This is the first gear on a small brushed motor in a rover's drive leg. It runs at about 6,400 rpm and sees 0.016 N m when the motor stalls.

Measure from the leg's inner face. The motor's bearing boss ends at 2.6 mm and its knurled 2 mm shaft at 10.5 mm. The gear to be driven has 42 teeth of module 0.5, pressure angle 20 degrees and profile shift -0.3. It turns on a fixed pin 13 mm from the shaft, with its teeth between 6.5 and 9.3 mm. The first stage has to reduce by 4.2:1.

The gearbox is greased once and not sealed. Noise matters in a classroom. Quantity: 4,000 a year.

A ratio of 4.2 against 42 teeth means 10 teeth. So few would be deeply undercut, so I shift the profile by +0.3, which thickens the roots and matches the wheel's -0.3 at the 13 mm centre distance.

Acetal runs quietly with little grease, and moulding forms teeth and bore in one shot. At stall the tooth force is 0.016 / 0.0025 = 6.4 N. Over 2.8 mm of face, with a form factor of 0.3, that is about 15 MPa, low for acetal.

The bore is 1.94 mm for a press on the 2 mm knurled shaft, with a small lead-in at one end. About 1 mm of material remains between bore and tooth roots, enough to take the press.

At 6.5 mm long, the pinion can sit from 3.2 to 9.7 mm: clear of the motor's boss, covering the whole driven face, with spare length for grip on the shaft.

The part in FreeCAD (millimetres):

```python
"""Motor pinion. Z = 0 is its end toward the motor, with the lead-in, 3.2 from the leg's inner face; Z runs toward the shaft's tip."""

import math
import FreeCAD as App
import Part
from FreeCAD import Vector

MODULE = 0.5
PRESSURE_ANGLE = 20
SHIFT = 0.3  # plus on the pinions, minus on the wheels
BACKLASH = 0.1
STAGES = [(10, 42), (12, 48), (12, 62)]
PINION_L = 6.5
PINION_BORE = 1.94


def tan(degrees):
    return math.tan(math.radians(degrees))


def polar(r, degrees):
    return Vector(r * math.cos(math.radians(degrees)), r * math.sin(math.radians(degrees)), 0)


def lead_in(d, size=0.3):
    """A chamfer at the mouth z = 0 of a hole that runs up."""
    return Part.makeCone(d / 2 + size, d / 2 - size, 2 * size)


def gear_outline(teeth, shift):
    """Involute teeth. A pinion has a tooth on +X, a wheel a gap."""
    pitch_r = MODULE * teeth / 2
    base_r, tip_r, root_r = pitch_r * math.cos(math.radians(PRESSURE_ANGLE)), pitch_r + MODULE * (1 + shift), pitch_r - MODULE * (1.25 - shift)
    involute = lambda r: math.sqrt((r / base_r) ** 2 - 1) - math.acos(base_r / r)
    thickness = MODULE * (math.pi / 2 + 2 * shift * tan(PRESSURE_ANGLE)) - BACKLASH / 2
    half = lambda r: math.degrees(thickness / 2 / pitch_r + involute(pitch_r) - involute(max(r, base_r)))
    start_r, step = max(root_r, base_r), 360 / teeth
    flank = (start_r, (start_r + tip_r) / 2, tip_r)
    edges = []
    for k in range(teeth):
        a = (k + (0 if shift > 0 else 0.5)) * step
        right = [polar(r, a - half(r)) for r in flank]
        left = [polar(r, a + half(r)) for r in reversed(flank)]
        root_right, root_left = polar(root_r, a - half(root_r)), polar(root_r, a + half(root_r))
        if start_r > root_r:
            edges.append(Part.LineSegment(root_right, right[0]).toShape())
        edges.append(Part.Arc(*right).toShape())
        edges.append(Part.LineSegment(right[-1], left[0]).toShape())
        edges.append(Part.Arc(*left).toShape())
        if start_r > root_r:
            edges.append(Part.LineSegment(left[-1], root_left).toShape())
        edges.append(Part.LineSegment(root_left, polar(root_r, a + step - half(root_r))).toShape())
    return Part.Face(Part.Wire(edges))


pinion = gear_outline(STAGES[0][0], SHIFT).extrude(Vector(0, 0, PINION_L))
pinion = pinion.cut(Part.makeCylinder(PINION_BORE / 2, PINION_L))
pinion = pinion.cut(lead_in(PINION_BORE, size=0.2))

result = pinion
Part.show(result)
```
